This cover forms the left front of a gel electrophoresis unit and the wet bay under its lid. Datum is the gel's centre at deck level: x right, y back, z up. It spans x -158 to 153; its top ends at y 180. A 110 x 126 mm plate at up to 65 °C lies flush at the datum, its heat sink screwed at (±62, ±45); a self-adhesive film, 134 x 146 mm, seals it to the deck. Two 8 mm rods slide 10 mm at (±30, 88), and the 10.5 mm springs round them bear on the cover at z -30. Their motor bracket, under 19 N, hangs at (±25, 113), the lid lock's at (122, -58) and (122, -30), all three at z -14. M3 terminals at 400 V stand at (76, 1) and (-76, -1). The lid, 267.6 mm wide, turns on a 6 mm rod at y 138.5, z 68. A 40 mm fan sits behind the bay at x 0, z 26, and the lock's 4 mm bolt enters the bay from the right at y -60, z 20. Frame screws enter at (-123, 190) and (117, 190), z 45, from below at (17, -82) and (117, -88), z -20, and from the left at y -30 and 70, z -13. When leant on, the rear cover's lip bears on this cover just behind its top, at z 71. Buffer gets spilt. Yearly need: 400.

Spills, 400 V and a 65 °C plate ask for one closed, flame-retardant shell, so I mould it in PC-ABS V0 with 3 mm walls. The bay's sides open upwards by 0.6°, so that it leaves a straight-pull tool. Side holes, for the hinge rod, lock bolt and fan, are drilled in a jig.

The plate's opening has 0.4 mm all round, which the film covers. The rod guides are 14 mm posts, 40 mm long, and rise 10 mm above the deck so that a spill can't run down the rods. One is drilled to 8.15 mm and does the guiding. The other is a slot, 9.4 x 8.25 mm at its narrowest, which only stops the pair from turning and forgives an error in spacing. Ribs 2.2 mm thick tie the guides and the motor's posts to the bay's walls, because the bare deck would flex under the drive. The screw posts under the deck are cored for self-tapping screws.

The model, in build123d:

```python
"""Migration cover, in the whole unit's coordinates: the gel's centre at deck level is at (-217, -140, 115)."""

from functools import cache
from math import cos, radians, sin, tan
from build123d import *

HALF = 375
FRONT = -253
SKIRT = 95
BOW, CORNER, BEVEL, BEVEL_DROP = 2000, 10, 14, 6
TOP_Z, SLOPE = 192, 6
SEAM = 40
SPLIT_X = -64
GAP = 0.3
WALL, DRAFT, SEAM_DRAFT, PILOT = 3, 1, 0.6, 2.3
HOOD_REST = 186.3
TOP = Plane(Pos(0, 0, TOP_Z) * Rot(SLOPE, 0, 0))
LEDGE = 160
LUG_Y = 50
MIGRATION_LUGS, FRONT_LUGS, SLOT_LUGS = ([(x, LUG_Y) for x in xs] for xs in ((-340, -100), (-40, 60, 155), (348,)))
SKIRT_SCREWS, SLOT_SCREWS, HOOD_SCREWS = ([(y, SKIRT + 7) for y in ys] for ys in ((-170, -70), (-25, 20), (70, 230)))
DECK_POSTS = [(-200, -222), (-100, -228)]
BED_X = -217
TUB_HALF = 134.5
TUB_BACK = 10.5
SCOOP_AT, SCOOP_R, SCOOP_H = (-121, -213), 50, 50
HINGE = (-1.5, 183)
LID_EYE = (-200, 135)
HINGE_D = 6
BED_Y, DECK = -140, 115
BED = Plane((BED_X, BED_Y, DECK))
PLATE, PELTIER = (110, 126, 10), (40, 40, 4)
SINK_TOP = -PLATE[2] - PELTIER[2]
SINK_SCREWS = [(x, y) for x in (-62, 62) for y in (-45, 45)]
FAN_HOLES, SMALL_FAN_HOLES = ([(x, y) for x in (-p / 2, p / 2) for y in (-p / 2, p / 2)] for p in (71.5, 32))
TUB_VENTS = [(0, 0)] + [(12 * cos(radians(a)), 12 * sin(radians(a))) for a in range(0, 360, 60)]
TUB_WALL = Plane(Pos(BED_X, TUB_BACK, SKIRT) * Rot(90 - SEAM_DRAFT, 0, 0) * Pos(0, 46, 0))
CONTACT = (76, 1)
CONTACT_PEG = -8
LEAF_Z = 3.4
LIFT_Y = 88
ROD_D = 8
GUIDE_Z = -30
DECK_RIB = 2.2
DECK_RIB_X = 35
LIFT_RODS = [(-30, LIFT_Y), (30, LIFT_Y)]
GUIDE_TOP = 10
BRACKET_SCREWS = [(-25, 113), (25, 113)]
LOCK_SCREWS = [(122, -58), (122, -30)]
CUT = Mode.SUBTRACT
KEEP = Mode.INTERSECT
XY = Plane.XY
SIDE = Plane.YZ


def lean(height, angle=DRAFT):
    return abs(height) * tan(radians(angle))


def block(x0, x1, y0, y1, z0, z1, taper=0, r=0, mode=Mode.ADD, plane=XY):
    """A block that narrows by taper on its way from z0 to z1."""
    ends = []
    for z, less in ((z0, 0), (z1, lean(z1 - z0, taper))):
        with BuildSketch(plane.offset(z)) as s, Locations(((x0 + x1) / 2, (y0 + y1) / 2)):
            Rectangle(abs(x1 - x0) - 2 * less, abs(y1 - y0) - 2 * less)
            if r:
                fillet(s.vertices(), r - less)
        ends.append(s.sketch)
    loft(ends, ruled=True, mode=mode)


def pad(at, size, z0, z1, **how):
    block(at[0] - size[0] / 2, at[0] + size[0] / 2, at[1] - size[1] / 2, at[1] + size[1] / 2, z0, z1, **how)


def posts(spots, d, z0, z1, taper=0, mode=Mode.ADD, plane=XY):
    """Round posts that narrow by taper on their way from z0 to z1."""
    with Locations(*seats(plane, spots, z0, z1 < z0)):
        low = (Align.CENTER, Align.CENTER, Align.MIN)
        if taper:
            Cone(d / 2, d / 2 - lean(z1 - z0, taper), abs(z1 - z0), align=low, mode=mode)
        else:
            Cylinder(d / 2, abs(z1 - z0), align=low, mode=mode)


def holes(spots, d, z0, z1, plane=XY, taper=0):
    posts(spots, d, z0, z1, taper, CUT, plane)


def drilled(rows):
    """Holes that are drilled afterwards, in a jig."""
    for row in rows:
        holes(*row)


def seats(plane, spots, z=0, flipped=False):
    return [plane.location * Pos(x, y, z) * Rot(180 * flipped, 0, 0) for x, y in spots]


MIGRATION_BAY = ((-380, -280), (SPLIT_X - GAP, -280), (SPLIT_X - GAP, SEAM), (-380, SEAM))


@cache
def hull(inset=0, scoop=False):
    """The shape that the front covers share: bowed front, sloping top, bevelled edge."""
    with BuildPart() as p:
        with BuildSketch(XY.offset(SKIRT)) as plan:
            with Locations((0, FRONT + BOW)):
                Circle(BOW - inset)
            with Locations((0, -100)):
                Rectangle(2 * (HALF - inset), 320, mode=KEEP)
            fillet(plan.vertices().group_by(Axis.Y)[0], CORNER - inset)
        extrude(amount=120, taper=DRAFT)
        split(bisect_by=TOP.offset(-inset), keep=Keep.BOTTOM)
        middle, rim = TOP.location * Pos(0, FRONT + BOW, -inset), BOW - BEVEL - inset / 5
        with BuildSketch(middle * Rot(0, 0, -105) * Rot(90, 0, 0)):
            Polygon((rim - BEVEL, BEVEL_DROP), (rim + 2 * BEVEL, -2 * BEVEL_DROP), (rim + 2 * BEVEL, BEVEL_DROP), align=None)
        revolve(axis=Axis(middle), revolution_arc=30, mode=CUT)
        if not inset:
            fillet([e for e in p.edges() if e.bounding_box().min.Z > SKIRT + 1 and e.center().Y < SEAM], 2)
        if scoop:
            posts([SCOOP_AT], 2 * (SCOOP_R - inset), SKIRT, SKIRT + SCOOP_H, 18)
    return p.part


def bay(corners, inset=0):
    """One cover's share of the hull."""
    with BuildPart() as p:
        with BuildSketch(XY.offset(SKIRT)):
            Polygon(*corners, align=None)
            if inset:
                offset(amount=-inset, kind=Kind.INTERSECTION)
        extrude(amount=120, taper=SEAM_DRAFT)
    return p.part


def tub(grow=0):
    """The room under the lid, open at the front."""
    with BuildPart() as p:
        block(BED_X - TUB_HALF - grow, BED_X + TUB_HALF + grow, -280, TUB_BACK + grow, SKIRT, 220, -SEAM_DRAFT)
        add(hull(5 + grow).split(XY.offset(DECK - grow), Keep.BOTTOM), mode=CUT)
    return p.part


def cover(corners, lugs, with_tub=False):
    """A shell with its skirt outside, short walls at the seams and lugs at the back."""
    room = (hull(WALL) & bay(corners, WALL)) + hull(WALL).split(XY.offset(LEDGE), Keep.BOTTOM)
    add(hull() & bay(corners))
    add([tub(), room - tub(WALL)] if with_tub else room, mode=CUT)
    for x, y in lugs:
        block(x - 10, x + 10, SEAM - 2, y + 7, LEDGE, LEDGE + WALL)
        block(x + 7, x + 9.2, SEAM - 2, SEAM + 7, LEDGE + WALL, HOOD_REST, SEAM_DRAFT)  # gusset, on which the rear cover's lip bears when leant on
    holes(lugs, 3.6, LEDGE, LEDGE + WALL)


TUB_SIDE = BED_X + TUB_HALF
MIGRATION_HOLES = [
    *[([HINGE], HINGE_D + 0.1, x0, x1, SIDE) for x0, x1 in ((BED_X - TUB_HALF, BED_X - TUB_HALF - 5), (SPLIT_X, TUB_SIDE - 1))],
    ([LID_EYE], 5, TUB_SIDE + 4, TUB_SIDE - 1, SIDE), (LIFT_RODS[:1], ROD_D + 0.15, GUIDE_TOP, GUIDE_Z, BED),
    (TUB_VENTS, 8.5, 0.5, -WALL - 1, TUB_WALL), (SMALL_FAN_HOLES, 3.4, 0.5, -WALL - 1, TUB_WALL), (SKIRT_SCREWS, 3.4, -HALF, 4 - HALF, SIDE)]
jig = MIGRATION_HOLES

with BuildPart() as p:
    cover(MIGRATION_BAY, MIGRATION_LUGS, True)
    pad((0, 0), (PLATE[0] + 0.8, PLATE[1] + 0.8), 0, -WALL, mode=CUT, plane=BED)
    posts(SINK_SCREWS + BRACKET_SCREWS + LOCK_SCREWS, 7, -WALL, SINK_TOP, DRAFT, plane=BED)
    pad((0, LIFT_Y), (2 * TUB_HALF + WALL, DECK_RIB), -WALL, GUIDE_Z, taper=SEAM_DRAFT, plane=BED)  # ribs carry rod guides and drive to the tub's walls
    for x, z in [(x, SINK_TOP) for x, _ in BRACKET_SCREWS] + [(s * DECK_RIB_X, GUIDE_Z) for s in (-1, 1)]:
        block(x - DECK_RIB / 2, x + DECK_RIB / 2, LIFT_Y, TUB_BACK + WALL / 2 - BED_Y, -WALL, z, SEAM_DRAFT, plane=BED)
    holes(SINK_SCREWS + BRACKET_SCREWS + LOCK_SCREWS, PILOT + 0.1, SINK_TOP, 0.5 - WALL, BED, SEAM_DRAFT)
    for z in (GUIDE_TOP, GUIDE_Z):  # rod guides, raised against spills
        posts(LIFT_RODS, 14, -1, z, SEAM_DRAFT, plane=BED)
    holes(LIFT_RODS[:1], ROD_D, GUIDE_Z, GUIDE_TOP, BED, SEAM_DRAFT)
    pad(LIFT_RODS[1], (ROD_D + 1.4, ROD_D + 0.25), GUIDE_Z, GUIDE_TOP, taper=-SEAM_DRAFT, r=ROD_D / 2 - 0.2, mode=CUT, plane=BED)  # a slot, narrowest at the spring's seat: the second rod only keeps the lift from turning
    for s in (-1, 1):
        holes([(s * CONTACT[0], s * CONTACT[1])], 3.2, 0, -WALL, BED)
        posts([(s * CONTACT[0], s * (CONTACT[1] + CONTACT_PEG))], 3.1, 0, LEAF_Z + 2, DRAFT, plane=BED)  # keys the contact leaf
    posts(DECK_POSTS, 7, DECK - WALL, SKIRT, SEAM_DRAFT)
    holes(DECK_POSTS, PILOT + 0.1, SKIRT, DECK - WALL, taper=SEAM_DRAFT)
    drilled(jig)

result = p.part
```
